- Closes a quadcopter arm from below, houses the motor's lower end, and latches the arm in the hub. 400,000 a year.
- Datum: the motor's axis, +x outward, floor at z = 0.
- Arm: a trough open at z 13.1, inside width 3.4 mm at x -22.5, 6.6 at x -20.5 and 3.9 at x -3. Its barrel has a 4.2 mm inside radius. A 2.8 mm boss at x -7 ends at z 14.1 and takes a 1.2 mm countersunk screw. A slot, 2.9 to 2.4 mm wide, passes through from x -21.7 to -9.2; the arm's part of its wall starts at z 14.8 at the end toward the hub, and at z 15.05 from x -20.2 outward. Beyond x -22.5 the arm's plug runs 6.3 mm into the hub's socket. It is open below and 3.4 mm wide inside, which the motor's wires share, and its roof, from z 15.4 to 16.5, has a 1.9 mm hole at x -26.4 for the latch.
- Hub socket beyond x -22.5: floor at z 13.1, roof underside at z 16.5, with a 1.9 mm hole at x -26.4.
- Motor: 7 mm, lower end at z 6.9, with two 0.5 mm wires; needs air.
- A foot with a 2.4 mm stem fits below, its shoulder at z 1.1.
- A guard slides up over it: radius 5.2 mm at most.
- Fitting a propeller pushes the motor down with up to 37 N.

Cup, lid and latch spring can be one ABS moulding, which saves a separate spring in every arm.

The cup is egg-shaped, 5.2 mm in radius at its top, with a 1 mm wall and five vents. Three ribs end 0.2 mm under the can. They take the 37 N push and pass it to the foot. Three lugs centre the cup in the barrel and the can in the cup, and two grooves keep the wires from being pinched.

The 1 mm strip is held by the screw alone, so the 18 mm from the screw's boss to the latch can spring. A tongue at its end carries a 1.5 mm pip. The pip's ramp leads it under the socket's roof, and its square back then catches in the hole by 0.6 mm. A pin pushed into the hole frees it. The tongue's underside rises by 0.45 mm, which leaves about 1 mm to dip inside the socket.

CAD program (FreeCAD, mm):

```python
"""Arm cover. The motor's cup, with the strip that closes the arm from below. The strip springs about its screw, and carries the pip that latches the arm."""

import math
import FreeCAD as App
import Part
from FreeCAD import Vector

ROTOR_PITCH = 71
ARM_REACH = ROTOR_PITCH / math.sqrt(2)
WALL = 1
PLAY, ROOM = 0.05, 0.1  # a side: where pieces locate, and where they only pass
DRAFT, LEAST_DRAFT = 1, 0.6
SUNK_SHANK = 1.2
SUNK_D = 2.2
SEAM_Z = 17.6
SOCKET_MOUTH = 27.7
PIP_AT = 23.8
ARM_ROOT, ARM_TIP = SOCKET_MOUTH - ARM_REACH, -3
ARM_ROOT_W, ARM_TIP_W = 8.9, 5.9
ARM_LOW = 13.1
ARM_FLOOR = ARM_LOW + WALL
PLUG_W, PLUG_L, PLUG_TOP = 7, 6.3, 16.5
PLUG_WEB = 1.8
WEB_RUN_OUT = 2
PIP_X, PIP_D, PIP_TOP, PIP_RAMP = PIP_AT - ARM_REACH, 1.5, 17.1, 1.2
TONGUE_L, TONGUE_W, TONGUE_T, TONGUE_RISE = 4.9, 1.9, 1.1, 0.45  # the cover's strip is the pip's spring
SLOT_ENDS = [(-20.2, 1.45), (-10.4, 1.2)]
SLOT_WALL = 0.65
SLOT_SPLIT = 14.8
CHANNEL_TOP = 15.4
ARM_SCREW_X, ARM_BOSS_D = -7, 2.8
BARREL_R = 5.2
SLEEVE_TOP = 24.4
CUP = [(BARREL_R, ARM_LOW), (5.16, 9.5), (4.98, 6.3), (4.2, 3.3), (2.6, 1.1)]
CUP_INSIDE = [(BARREL_R - WALL, ARM_LOW), (4.16, 9.5), (3.99, 6.45), (3.27, 3.7), (2.1, 2.1)]
VENT_W, VENT_R, VENT_TOP, VENT_BEARINGS = 2, 3.1, 11.5, (55, 120, 180, -120, -55)
SPIGOT_H, RIB_T, RIB_GAP = 1.2, 1, 0.2
RIB_BEARINGS = (-90, 0, 90)
WIRE_D, WIRE_BEARING, WIRE_GROOVE_R, WIRE_WAY = 0.5, 153.5, 3.78, (4.6, 1.35)
FOOT_H = 1.1
FOOT_STEM_D = 2.4
MOTOR_D = 7
MOTOR_L = 16.5
MOTOR_TOP = SLEEVE_TOP - WALL
MOTOR_LOW = MOTOR_TOP - MOTOR_L

ORIGIN, UP = Vector(0, 0, 0), Vector(0, 0, 1)


def outline(*points):
    """A polygon on a plane."""
    corners = [Vector(*p) for p in points]
    return Part.makePolygon(corners + corners[:1])


def lean(height, degrees=DRAFT):
    return height * math.tan(math.radians(degrees))


def polar(radius, bearing, across=0):
    c, s = math.cos(math.radians(bearing)), math.sin(math.radians(bearing))
    return radius * c - across * s, radius * s + across * c


def around(shape, bearings):
    return [shape.rotated(ORIGIN, UP, bearing) for bearing in bearings]


def arm_width(x):
    return ARM_ROOT_W + (ARM_TIP_W - ARM_ROOT_W) * (x - ARM_ROOT) / (ARM_TIP - ARM_ROOT)


def arm_slot(z, more=0):
    """The slot through the arm, or the outside of its wall."""
    (x0, r0), (x1, r1) = ((x, r + more) for x, r in SLOT_ENDS)
    sine = (r0 - r1) / (x1 - x0)
    cosine = math.sqrt(1 - sine**2)
    a, b = Vector(x0 + r0 * sine, r0 * cosine, z), Vector(x1 + r1 * sine, r1 * cosine, z)
    a_low, b_low = Vector(a.x, -a.y, z), Vector(b.x, -b.y, z)
    return Part.Face(Part.Wire([
        Part.LineSegment(a, b).toShape(),
        Part.Arc(b, Vector(x1 + r1, 0, z), b_low).toShape(),
        Part.LineSegment(b_low, a_low).toShape(),
        Part.Arc(a_low, Vector(x0 - r0, 0, z), a).toShape(),
    ]))


def channel_widths():
    """Along the arm: the plug's two webs run out into its walls."""
    between_webs = PLUG_W - 2 * PLUG_WEB
    return [(ARM_ROOT - PLUG_L, between_webs), (ARM_ROOT, between_webs), *[(x, arm_width(x) - 2 * WALL) for x in (ARM_ROOT + WEB_RUN_OUT, ARM_TIP)]]


def strip_plan():
    """The cover's strip lies flush between the arm's walls, and ends short of the hub's socket."""
    half = [(max(x, ARM_ROOT + ROOM), width / 2 - ROOM) for x, width in channel_widths()[1:]]
    return Part.Face(outline(*[(x, -y, ARM_LOW) for x, y in half], *[(x, y, ARM_LOW) for x, y in reversed(half)]))


def cup_vents():
    x0, x1 = VENT_R + VENT_W / 2, VENT_R + 5 - VENT_W / 2
    slots = []
    for z, less in ((FOOT_H, -0.15), (VENT_TOP, 0.25)):
        r = VENT_W / 2 - less
        slots.append(Part.Wire([
            Part.LineSegment(Vector(x0, -r, z), Vector(x1, -r, z)).toShape(),
            Part.Arc(Vector(x1, -r, z), Vector(x1 + r, 0, z), Vector(x1, r, z)).toShape(),
            Part.LineSegment(Vector(x1, r, z), Vector(x0, r, z)).toShape(),
            Part.Arc(Vector(x0, r, z), Vector(x0 - r, 0, z), Vector(x0, -r, z)).toShape(),
        ]))
    return around(Part.makeLoft(slots, True), VENT_BEARINGS)


def wire_grooves():
    """They keep the cup from pinching the wires against the can."""
    low = MOTOR_LOW - 1.5
    return [
        Part.makeCone(WIRE_D / 2 + ROOM, WIRE_D / 2 + ROOM + lean(ARM_LOW - low, LEAST_DRAFT), ARM_LOW - low, Vector(*polar(WIRE_GROOVE_R, side * WIRE_BEARING), low))
        for side in (-1, 1)
    ]


def egg(profile):
    points = [Vector(x, 0, z) for x, z in profile]
    curve = Part.BSplineCurve()
    curve.interpolate(Points=points[1:], InitialTangent=points[1] - points[0], FinalTangent=Vector(-1, 0, -1))
    rest = Part.makePolygon([points[-1], Vector(0, 0, points[-1].z), Vector(0, 0, ARM_LOW), points[0]])
    wire = Part.Wire([Part.LineSegment(points[0], points[1]).toShape(), curve.toShape(), *rest.Edges])
    return Part.Face(wire).revolve(ORIGIN, UP, 360)


def tongue_underside():
    """The cover's tongue rises between the wires, so that it has room to dip inside the socket."""
    root, tip = SLOT_SPLIT - TONGUE_T, SLOT_SPLIT - TONGUE_T + TONGUE_RISE
    return [(ARM_ROOT + 2 * WALL, root), (ARM_ROOT + ROOM, root), (ARM_ROOT - TONGUE_L / 2, tip), (ARM_ROOT - TONGUE_L, tip)]


def cup_lug():
    """One of the ribs that stand between motor and cup and reach up into the barrel."""
    inner, outer, top = MOTOR_D / 2 + PLAY, BARREL_R - WALL - PLAY, ARM_LOW + SPIGOT_H
    profile = [(inner, MOTOR_LOW - 3.2), (inner + 0.3, MOTOR_LOW - 3.2), (outer + 0.3, MOTOR_LOW), (outer + 0.3, ARM_LOW), (outer, ARM_LOW), (outer, top - 0.3), (outer - 0.2, top), (inner + lean(top - MOTOR_LOW, 0.7), top)]
    ring = Part.Face(outline(*[(x, 0, z) for x, z in profile])).revolve(ORIGIN, UP, 360)
    ring = ring.rotated(ORIGIN, UP, 180)  # the ring's seam lies away from the lug
    blade = Part.makeLoft([outline((0, -t / 2, z), (BARREL_R, -t / 2, z), (BARREL_R, t / 2, z), (0, t / 2, z)) for z, t in ((MOTOR_LOW - 3.2, 1.55), (top, 1.3))], True)
    return ring.common(blade)


inner = CUP_INSIDE[0][0]

# a ramp leads it in, and its square back catches until a pin presses it down
pip_side = [(-PIP_D / 2, SLOT_SPLIT), (PIP_D, SLOT_SPLIT), (PIP_D, PIP_TOP), (PIP_RAMP - PIP_D / 2, PIP_TOP), (-PIP_D / 2, PLUG_TOP - ROOM)]
pip = Part.Face(outline(*[(x, -PIP_D, z) for x, z in pip_side])).extrude(Vector(0, 2 * PIP_D, 0))
pip = pip.common(Part.makeCylinder(PIP_D / 2, SEAM_Z))

# three of them stop the motor when a propeller is pressed on
rib = Part.makeLoft([outline((r, -t / 2, z), (BARREL_R, -t / 2, z), (BARREL_R, t / 2, z), (r, t / 2, z)) for z, r, t in ((FOOT_H, 2.3, RIB_T + 0.15), (MOTOR_LOW - RIB_GAP, 2.45, RIB_T))], True)
room = egg(CUP_INSIDE).cut(around(rib, RIB_BEARINGS))

cover = egg(CUP).fuse(strip_plan().extrude(Vector(0, 0, WALL))).removeSplitter()
cover = cover.cut(Part.makeCylinder(inner, WALL, Vector(0, 0, ARM_LOW)))
for side in (-1, 1):  # the motor's wires bend into the arm here
    cover = cover.cut(Part.makeBox(2 * WIRE_WAY[0], 2, WALL, Vector(-WIRE_WAY[0], side * (WIRE_WAY[1] + 1) - 1, ARM_LOW)))
cover = cover.cut(room)

# three lugs on posts centre the cup in the barrel and the motor in the cup
for lug in around(cup_lug(), RIB_BEARINGS):
    cover = cover.fuse(lug)
cover = cover.removeSplitter()

cover = cover.fuse(arm_slot(ARM_FLOOR, SLOT_WALL).extrude(Vector(0, 0, SLOT_SPLIT - ARM_FLOOR))).removeSplitter()
under = tongue_underside()
tongue_side = under + [(x, z + TONGUE_T) for x, z in reversed(under)]
tongue = Part.Face(outline(*[(x, -TONGUE_W / 2, z) for x, z in tongue_side])).extrude(Vector(0, TONGUE_W, 0))
cover = cover.fuse(tongue).removeSplitter()
cover = cover.fuse(pip.translated(Vector(PIP_X, 0, 0))).removeSplitter()
cover = cover.cut(arm_slot(ARM_LOW).extrude(Vector(0, 0, CHANNEL_TOP - ARM_LOW)))

cover = cover.cut(Part.makeCylinder(ARM_BOSS_D / 2 + ROOM, SPIGOT_H + 1, Vector(ARM_SCREW_X, 0, ARM_FLOOR)))
cover = cover.cut(Part.makeCylinder(SUNK_SHANK / 2 + ROOM, WALL, Vector(ARM_SCREW_X, 0, ARM_LOW)))
cover = cover.cut(Part.makeCone(SUNK_D / 2, SUNK_SHANK / 2, (SUNK_D - SUNK_SHANK) / 2, Vector(ARM_SCREW_X, 0, ARM_LOW)))

for tool in cup_vents() + wire_grooves():
    cover = cover.cut(tool)
cover = cover.cut(Part.makeCylinder(FOOT_STEM_D / 2, FOOT_H + WALL))

result = cover.removeSplitter()
Part.show(result)
```
